The shaft of a 100 W servo motor carries 0.95 N m peak at 3,000 rpm from its rotor to a coupling, and turns an encoder disc at its tail. From the motor's mounting face, rearward positive, it fits a coupling bore of 8 between -23.5 and -12.5, with the driven screw's end at -33.5; a bearing of 10 bore from -1.5 to 6.5, which must hold it both ways; a rotor core, bore 12 H6, from 15 to 50; a floating bearing of 8 bore from 71 to 78; and an encoder hub of 6 bore from 86 to 96, on a 0.3 shim. Core, rear bearing and hub all go on from the rear, and 2,000 shafts are needed a year.

Everything locates from one 14 mm shoulder between 6.5 and 15: the front bearing stops on one side, the rotor core on the other. Diameters fall from there both ways, so each piece slides freely to its own seat.

C45 bar is turned, then the seats are ground between 60° centres so that they run true to each other. A grinding wheel can't cut a sharp inner corner: it leaves a radius, and the square-edged shim would ride on it. So a relief 1 mm wide and 0.2 mm deep is turned into the seat at each of the shoulders at 6.5, 15, 71 and 85.7, and the wheel runs out there.

The core's seat is 12.022 js5, 0.007 to 0.026 mm tight in an H6 bore. That grips far more than 0.95 N m, so there is no key. A groove of 9.6 mm takes a 1 mm circlip in front of the front bearing and holds the shaft the other way.

The 8 mm drive end sees 16 × 950 / (π × 8³) = 9 MPa. It stops at -30, 3.5 mm short of the screw. The tail steps down to 5.98 at 85.7, and that step seats the shim.

The model, in build123d:

```python
"""Motor shaft."""

import math
from build123d import *

LEAD_IN = 0.5
FLANGE_T = 6
CENTRE_D = 2.5  # 60 degree centre holes
STEP_T = 2
SHELL_L = 66
FRONT_BEARING, REAR_BEARING = (10, 26, 8), (8, 22, 7)  # 6000 and 608
FRONT_BEARING_X = -1.5
SHAFT_CLIP = (9.6, 1.0)  # DIN 471 10: groove and thickness
REAR_BEARING_OUT = 3
SHELL_X = FLANGE_T + STEP_T
BRACKET_X = SHELL_X + SHELL_L
RETAINER_X = FRONT_BEARING_X + FRONT_BEARING[2]
REAR_BEARING_X = BRACKET_X - REAR_BEARING_OUT
STATOR_X = 15
LAMINATIONS, LAMINATION_T = 70, 0.5
STACK_L = LAMINATIONS * LAMINATION_T
SHAFT_D, SHAFT_L = 8, 30
SHAFT_STOP_D, CORE_BORE, CORE_GRIP, SHAFT_BODY_D, SHAFT_TAIL_D = 14, 12, 0.022, 11.5, 7.5  # the core's bore and seat are both ground
BEARING_GRIP = 0.006  # k5
GRIND_RELIEF = (1, 0.2)  # width and depth, where the wheel runs out at a shoulder
HUB_X, HUB_BORE, SHAFT_END_X = 86, 6, 97
HUB_SHIM = (6, 12, 0.3)  # DIN 988, between shoulder and hub; 0.1 to 0.5 is picked to set the gap at the encoder disc
HUB_SEAT_X = HUB_X - HUB_SHIM[2]


def lean(height, angle):
    return height * math.tan(math.radians(angle))


def section(points, plane=Plane.XZ):
    """Half of a round piece, as (radius, z) corners."""
    with BuildSketch(plane) as sketch:
        Polygon(*points, align=None)
    return sketch.sketch


def turned(outside, inside=None):
    """Half of a turned piece, from (diameter, z) corners outside and inside, both with z rising."""
    inside = inside or [(0, outside[0][1]), (0, outside[-1][1])]
    return section([(d / 2, z) for d, z in [*outside, *reversed(inside)]])


def ring(bore, outside, z0, z1):
    return turned([(outside, z0), (outside, z1)], [(bore, z0), (bore, z1)])


def centre_hole(z, way):
    """(diameter, z) of a 60 degree centre in the end at z; way points into the metal."""
    return [(CENTRE_D, z), (0, z + way * lean(CENTRE_D / 2, 60))][::way]


def relief(d, z, way):
    """(diameter, z) of the grinding relief in a seat whose shoulder is at z; way points from the shoulder along the seat."""
    width, depth = GRIND_RELIEF
    return [(d - 2 * depth, z), (d - 2 * depth, z + way * width), (d, z + way * width)][::way]


SHAFT_CLIP_Z = FRONT_BEARING_X - SHAFT_CLIP[1] - 0.1
FRONT_JOURNAL_D, REAR_JOURNAL_D = FRONT_BEARING[0] + BEARING_GRIP, REAR_BEARING[0] + BEARING_GRIP
FRONT_JOURNAL_X, REAR_JOURNAL_END = SHAFT_CLIP_Z - 2, REAR_BEARING_X + REAR_BEARING[2] + 0.5
CORE_SEAT_D, HUB_SEAT_D = CORE_BORE + CORE_GRIP, HUB_BORE - 0.02
SHAFT_FRONT = [(SHAFT_D - 2 * LEAD_IN, -SHAFT_L), (SHAFT_D, LEAD_IN - SHAFT_L), (SHAFT_D, FRONT_JOURNAL_X), (FRONT_JOURNAL_D - 2 * LEAD_IN, FRONT_JOURNAL_X),
               (FRONT_JOURNAL_D, FRONT_JOURNAL_X + LEAD_IN), *relief(FRONT_JOURNAL_D, RETAINER_X, -1), (SHAFT_STOP_D, RETAINER_X)]
SHAFT_REAR = [(SHAFT_STOP_D, STATOR_X), *relief(CORE_SEAT_D, STATOR_X, 1), (CORE_SEAT_D, STATOR_X + STACK_L), (SHAFT_BODY_D, STATOR_X + STACK_L + 1), (SHAFT_BODY_D, REAR_BEARING_X),
              *relief(REAR_JOURNAL_D, REAR_BEARING_X, 1), (REAR_JOURNAL_D, REAR_JOURNAL_END), (SHAFT_TAIL_D, REAR_JOURNAL_END + LEAD_IN), (SHAFT_TAIL_D, HUB_SEAT_X),
              *relief(HUB_SEAT_D, HUB_SEAT_X, 1), (HUB_SEAT_D, SHAFT_END_X - LEAD_IN), (HUB_SEAT_D - 2 * LEAD_IN, SHAFT_END_X)]

with BuildPart() as shaft:
    revolve(turned(SHAFT_FRONT + SHAFT_REAR, centre_hole(-SHAFT_L, 1) + centre_hole(SHAFT_END_X, -1)))
    revolve(ring(SHAFT_CLIP[0], SHAFT_STOP_D, SHAFT_CLIP_Z, FRONT_BEARING_X), mode=Mode.SUBTRACT)

result = shaft.part
```
